Between a diesel's flexible drive discs and an alternator's rotor sits a hub that passes on 9.3 kNm at 1,500 rpm. Its front face is the datum. Four discs, 6 mm thick together, and a 12 mm clamp ring of 320 mm outside diameter are bolted to that face by eight M24 × 60 screws on a 260 mm circle. The shaft's seat is 150.1 mm in diameter and 220 mm long, up to a shoulder, with a key 36 × 20 × 200 mm that stands 8 mm proud. A cooling fan with a 230 mm bore rests against a face 110 mm behind the datum, held by four M12 screws on a 280 mm circle. We build 40 a year.

The hub must grip the shaft, clamp the discs and centre the fan, all true to one axis, so it is turned from C45 and its bore is ground.

The bore is 150 mm, a shrink of 0.1 mm on the seat. Over 220 mm of length, at friction 0.12, this holds about 40 kNm, four times the drive torque. The key in its broached keyway, 8.4 mm deep, is a second safeguard.

The flange matches the clamp ring at 320 mm and is 110 mm thick, which puts its back where the fan sits. Its eight M24 threads are 52 mm deep; the screws use 42 mm. The M12 threads enter 26 mm from behind, between the M24 positions, so the two never meet.

Behind the flange the hub steps down to 229.9 mm, which centres the fan with 0.1 mm of play. Lead-ins of 1 mm help the shrink fit and the fan onto their seats.

The part in build123d (millimetres):

```python
"""Coupling hub."""

import math
from functools import cache
from build123d import *

SPIGOT_PLAY = 0.1
HUB_D = 320
HUB_L = 220
HUB_BORE = 150
HUB_CIRCLE = 260
HUB_FLANGE = 110
HUB_BOSS = 230
SHAFT_D = 160
LEAD_IN = 1
KEYS = {HUB_BORE: (36, 20, 12, 8.4), SHAFT_D: (40, 22, 13, 9.4)}
FAN_CIRCLE = 280
X = Vector(1, 0, 0)
UP = (Align.CENTER, Align.CENTER, Align.MIN)
CUT = Mode.SUBTRACT


def block(xs, ys, zs, mode=Mode.ADD):
    """A box between two bounds on each axis; one number is a size about zero."""
    spans = [s if isinstance(s, tuple) else (-s / 2, s / 2) for s in (xs, ys, zs)]
    with Locations(tuple(sum(s) / 2 for s in spans)):
        Box(*(abs(b - a) for a, b in spans), mode=mode)


def rods(points, way, d, length, mode=Mode.ADD):
    """A cylinder from each point along way."""
    with Locations(*(Plane(p, z_dir=way).location for p in points)):
        Cylinder(d / 2, length, align=UP, mode=mode)


def holes(points, way, d, depth):
    rods(points, way, d, depth, CUT)


def turned(outline, at=(0, 0), mode=Mode.ADD):
    """Revolves (x, radius) corners about a line along x through at = (y, z)."""
    with BuildSketch(Plane((0, *at))) as sketch:
        add(Face(Wire.make_polygon(outline)))
    revolve(sketch.sketch, Axis((0, *at), X), mode=mode)


def on_circle(d, count, start=0.0):
    return [(d / 2 * math.cos(a), d / 2 * math.sin(a)) for a in (math.radians(start + 360 * k / count) for k in range(count))]


def keyway(bore, length):
    width, *_, depth = KEYS[bore]
    block((0, length), width, (0, bore / 2 + depth), CUT)


def hub_bolts(x):
    return [(x, *p) for p in on_circle(HUB_CIRCLE, 8, 22.5)]


def fan_bolts(x):
    return [(x, *p) for p in on_circle(FAN_CIRCLE, 4, 45)]


def hub_faces():
    """The turned outside and bore, as (x, radius)."""
    rim, boss, bore = HUB_D / 2, (HUB_BOSS - SPIGOT_PLAY) / 2, HUB_BORE / 2
    return ([(0, rim - LEAD_IN), (LEAD_IN, rim), (HUB_FLANGE, rim), (HUB_FLANGE, boss), (HUB_L - LEAD_IN, boss), (HUB_L, boss - LEAD_IN)],
            [(0, bore + LEAD_IN), (LEAD_IN, bore), (HUB_L - LEAD_IN, bore), (HUB_L, bore + LEAD_IN)])


@cache
def make_coupling_hub():
    outside, bore = hub_faces()
    with BuildPart() as part:
        turned(outside + bore[::-1])
        keyway(HUB_BORE, HUB_L)
        holes(hub_bolts(0), X, 24, 52)
        holes(fan_bolts(HUB_FLANGE), -X, 12, 26)
    return part.part


result = make_coupling_hub()
```
